Inside a delivery robot's welded sheet-aluminium frame, the gearmotor that lifts the cargo lid needs a mount that doesn't flex; 300 a year. From the motor's shaft, x forward and z up, a bulkhead's face stands at x = −29.5, its top flange passes at z = 61.5 and reaches to x = 30, and the deck lies at z = −225.5; the gearbox has M4 threads at (±18, ±20) round a 14 mm shaft, and a cable socket with a 19 mm nut stands on the deck at x = 15, its axis 14 mm from the plane of the gearbox's face. A crank of 40 mm on the shaft drives a link whose middle runs 16 mm from the gearbox's face, and which brings up to 580 N and 15 Nm when the clutch slips.

Bolting the motor to the bulkhead's face would bend thin sheet. A rib on edge takes the link's force almost in its own plane and hands it to bulkhead, flange and deck, so I weld it to all three.

It is laser cut from 4 mm 5052-H32, the same family as the frame, so it welds and coats with it. The link still runs 14 mm from the plate's middle. That bends it with 580 × 14 = 8 Nm, about 70 MPa across the section at the shaft's hole.

Beside the motor the rib is 59.5 mm wide, out to the flange's edge. Below, it narrows to 15.5 mm at the deck and so clears the cable socket.

The shaft passes a 16 mm hole, and four 4.5 mm holes take the screws, which share 15 Nm at about 140 N each and the link's force at 145 N each. The top rear corner is cut off by 5 mm to clear the bulkhead's bend.

CAD program (CadQuery, mm):

```python
"""Drive rib. Welded to deck, bulkhead and flange. The lid's gearmotor is screwed to its face, so the link's force, 580 N when the clutch slips, runs parallel to the plate, 14 mm from its middle.
x is forward and z up, from the robot's origin: the motor's shaft stands at x = 160, z = 528, and the gearbox's face at y = -14."""

import cadquery as cq

BOTH = (1, -1)
CLEAR = {3: 3.4, 4: 4.5, 5: 5.5, 6: 6.6, 8: 9, 10: 10.5}  # ISO 273
SHEET = 2.5
DECK_Z = 300
DECK_TOP = DECK_Z + SHEET
BULKHEAD_X = 128
BULKHEAD_TOP = 592
BULKHEAD_FLANGE = ((190, 40), (150, 228))
RIB_Y, RIB_T, RIB_FOOT, RIB_KNEE = -10, 4, 146, 490  # its face toward the crank
LID_MOTOR = (160, 528)
LID_SHAFT_D = 14
LID_MOTOR_SCREWS = [(LID_MOTOR[0] + i * 18, LID_MOTOR[1] + j * 20) for i in BOTH for j in BOTH]


def at_y(y):
    """The plane at y, drawn in x and z; it extrudes toward -y."""
    return cq.Workplane("XZ", origin=(0, y, 0))


back, front, top = BULKHEAD_X + SHEET, BULKHEAD_FLANGE[0][0], BULKHEAD_TOP - SHEET
rib = (
    at_y(RIB_Y)
    .polyline([(back, DECK_TOP), (RIB_FOOT, DECK_TOP), (front, RIB_KNEE), (front, top), (back + 5, top), (back, top - 5)])
    .close()
    .pushPoints([LID_MOTOR])
    .circle(LID_SHAFT_D / 2 + 1)
    .pushPoints(LID_MOTOR_SCREWS)
    .circle(CLEAR[4] / 2)
    .extrude(RIB_T)
)

result = rib
```
